A cover closes the left wheel well of a robot vacuum and holds down its sprung wheel arm. x is forward from the axle, y left from the robot's middle, z up from the axle.

- Well walls end at z 0. They enclose x -38 to 41.5, y 104 to 127.5, joined with x -21 to 75, y 82 to 109.5.
- Bosses for 2.9 mm screws: (-26.5, 98.5), (80.5, 92), (47, 115).
- Arm: pivot at x 55.3, radius 16; journals 29 mm at y 82 to 84 and 8 mm at y 107.5 to 109.5.
- Tyre: radius 32.5, y 107 to 123, carrying 8 N.
- The arm's horn, 9 mm wide at y 84.7 to 88.5, swings back 25 degrees and must stop there.
- A 70.7 mm spring pulls the horn rearward with 7.8 N, 30 mm above the pivot.
- A 3.5 mm finger on the horn, 25 mm above the pivot, reaches to y 99. At full drop it presses a microswitch with posts 8.3 mm apart, which trips with its plunger's tip 6.4 mm from the line of the posts and is home at 5.1 mm.
- A rim sensor's lead, 1.5 mm thick, crosses the roof at x 65.5.
- Ceiling: z 39.5.
- 100,000 a year.

The cover has to be roof, bearing cap, stop and spring anchor at once, which suits one ABS moulding with 2 mm walls. The roof is at 19.5 mm over the arm and 37 mm over the wheel, where 2.5 mm stays free above the tyre.

The bearing halves are bored 0.4 mm over the journals. A pad reaches down to z 16 above the axle and meets the arm. It carries the tyre's 8 N less the spring's share, 7.8 x 30 / 55.3 = 4.2 N.

The horn passes through a slot. Its rear end is at x 41.2, where the horn's edge arrives at 25 degrees. Two holes in the roof take the switch's posts, and a side branch of the slot lets the finger through as the cover goes on.

The spring hooks on a post 10.5 mm above the roof, so it bends the post with 7.8 x 10.5 = 82 N·mm all its life. A 2 mm gusset spreads that into the roof. A window under the hook lets the mould form it without a slide.

The model, in FreeCAD:

```python
"""Left hood."""

import math

import FreeCAD as App
import Part
from FreeCAD import Vector

SIDES = (1, -1)  # left, right
DRAFT = 0.6
WALL = 2.0
CLEAR = 3.2
SWITCH_POSTS = [(0, s * 4.15) for s in SIDES]
WHEEL_STAGES = [(12, 38, 0.5, 0.3), (14, 38, 0.5, 0.3), (14, 38, 0.5, 0.3), (12, 30, 0.8, 0.3)]  # 58:1


def shafts(stages):
    """Distance of each shaft from the output, the motor's last."""
    steps = [(pinion + wheel) * module / 2 for pinion, wheel, module, _ in reversed(stages)]
    return [round(sum(steps[: k + 1]), 2) for k in range(len(steps))]


WHEEL_R, WHEEL_W, TRACK = 32.5, 16.0, 230.0
ARM = shafts(WHEEL_STAGES)[-1]
ARM_Y, ARM_R, ARM_DEPTH, ARM_DROP = TRACK / 2 - WHEEL_W / 2 - 1, 16.0, 19.3, 25.0
SLEEVE_D, TRUNNION_D = 29.0, 8.0
HORN_W = 9.0
HORN_T = 3.8
HORN_EYE = 30.0
HORN_Y = ARM_Y - ARM_DEPTH - WALL + HORN_T / 2
WELL = [(-38, 104), (-21, 104), (-21, 82), (75, 82), (75, 109.5), (41.5, 109.5), (41.5, 127.5), (-38, 127.5)]
HOOD_SCREWS = [(-26.5, 98.5), (80.5, 92), (47, 115)]
HOOD_ROOF, SPRING_POST_X, SPRING_POST_T, GUSSET_L, GUIDE_X = 19.5, -12.0, 3.9, 16.0, 65.5
DROP_SWITCH_AT = (37.5, 97.0)  # middle of its posts; the fully dropped arm presses the plunger to 5.6 mm from them


def lean(height, angle=DRAFT):
    return height * math.tan(math.radians(angle))


def box(x0, x1, y0, y1, z0, z1):
    return Part.makeBox(x1 - x0, y1 - y0, z1 - z0, Vector(x0, y0, z0))


def drafted(x0, x1, y0, y1, z0, z1):
    """A box that has its full size at z0 and narrows by the draft angle toward z1."""
    d = lean(z1 - z0)
    # A wedge narrows along y, so it is made lying down and then stood up
    wedge = Part.makeWedge(x0, z0, -y1, -y1 + d, x0 + d, x1, z1, -y0, -y0 - d, x1 - d)
    return wedge.rotated(Vector(0, 0, 0), Vector(1, 0, 0), 90)


def discs(d, points, z0, z1):
    return [Part.makeCylinder(d / 2, z1 - z0, Vector(x, y, z0)) for x, y in points]


def side_profile(points):
    """A prism across the hood from x, z points relative to the spring post."""
    corners = [Vector(SPRING_POST_X + x, 70, z) for x, z in points]
    return Part.Face(Part.makePolygon(corners + corners[:1])).extrude(Vector(0, 30, 0))


def hood_room(inset):
    (x0, y0), (x1, y1) = WELL[0], WELL[6]
    (x2, y2), (x3, y3) = WELL[2], WELL[4]
    top = WHEEL_R + 4.5 - inset
    roof = HOOD_ROOF - inset
    room = drafted(x0 + inset, x1 - inset, y0 + inset, y1 - inset, 0, top)
    edges = [e for e in room.Edges if e.BoundBox.ZMin > top - 0.01 and e.BoundBox.XLength < 0.01]
    room = room.makeFillet(18 - inset, edges)
    low = drafted(x0 + inset, x1 - inset, y0 + inset, y1 - inset, 0, roof)
    low = low.fuse(drafted(x2 + inset, x3 - inset, y2 + inset, y3 - inset, 0, roof)).removeSplitter()
    return room.fuse(low).removeSplitter()


def hood_bearings():
    inner = Part.makeCylinder((SLEEVE_D + 0.4) / 2, 4, Vector(ARM, WELL[2][1] - 1, 0), Vector(0, 1, 0))
    outer = Part.makeCylinder((TRUNNION_D + 0.4) / 2, 4, Vector(ARM, ARM_Y, 0), Vector(0, 1, 0))
    return [inner, outer]


def hood_post():
    return drafted(SPRING_POST_X - 8, SPRING_POST_X + 2, HORN_Y - 1.7, HORN_Y + 1.7, HOOD_ROOF - WALL, HORN_EYE + 4)


stop_x = ARM - lean(HOOD_ROOF, ARM_DROP) - HORN_W / 2 / math.cos(math.radians(ARM_DROP))
nose = [(0, HOOD_ROOF - 1), (-0.15, HORN_EYE + 3.5), (-5.5, HORN_EYE + 3.5), (-5.5, HORN_EYE + 1.2), (-SPRING_POST_T, HORN_EYE + 1.2), (-3.75, HOOD_ROOF), (-3.75, HOOD_ROOF - 1)]
gusset = [(-1, HOOD_ROOF - 1), (GUSSET_L, HOOD_ROOF - 1), (GUSSET_L, HOOD_ROOF + 0.6), (1, HORN_EYE - 3.8), (-1, HORN_EYE - 3.8)]

cover = hood_room(0)
lugs = discs(7.6, HOOD_SCREWS, 0, WALL)
for span in [(-30.3, -20, 98.5, 105), (-26.5, -20, 94.7, 105), (74, 80.5, 88.2, 95.8), (40.5, 50.8, 108.5, 115), (40.5, 47, 108.5, 118.8)]:
    lugs.append(box(*span, 0, WALL))
cover = cover.fuse(lugs[0].multiFuse(lugs[1:]).removeSplitter()).removeSplitter()
cover = cover.cut(hood_room(WALL))
for tool in discs(CLEAR, HOOD_SCREWS, 0, WALL) + hood_bearings():
    cover = cover.cut(tool)

# Pad that carries the robot on the arm, and the slot whose end stops the horn
cover = cover.fuse(box(1, 4, HORN_Y + 3, ARM_Y - 3, ARM_R, HOOD_ROOF - 1)).removeSplitter()
slot = box(stop_x, ARM + 5.5, HORN_Y - 2.4, HORN_Y + 2.6, HOOD_ROOF - WALL - 1, HOOD_ROOF)
slot = slot.fuse(box(ARM - 3, ARM + 3, HORN_Y, ARM_Y - 6, HOOD_ROOF - WALL - 1, HOOD_ROOF)).removeSplitter()
cover = cover.cut(slot)
switch_holes = [(DROP_SWITCH_AT[0] + x, DROP_SWITCH_AT[1] + y) for x, y in SWITCH_POSTS]
for hole in discs(2.3, switch_holes, HOOD_ROOF - WALL, HOOD_ROOF):
    cover = cover.cut(hole)

# Guide for the rim sensor's lead
for x in (GUIDE_X + 1.2, GUIDE_X - 2.5):
    cover = cover.fuse(drafted(x, x + 1.3, 97, 103, HOOD_ROOF, HOOD_ROOF + 5))

# Hook for the spring, over a window, and the gusset that takes the spring's pull into the roof
rib = drafted(SPRING_POST_X - 2, SPRING_POST_X + GUSSET_L, HORN_Y - 1, HORN_Y + 1, HOOD_ROOF - 1, HORN_EYE)
cover = cover.fuse(rib.common(side_profile(gusset))).removeSplitter()
cover = cover.fuse(hood_post().common(side_profile(nose))).removeSplitter()
window = box(SPRING_POST_X - 6.3, SPRING_POST_X - 3.75, 70, 100, 0, HOOD_ROOF + 0.5)
cover = cover.cut(hood_post().common(window))

result = cover.removeSplitter()
Part.show(result)
```
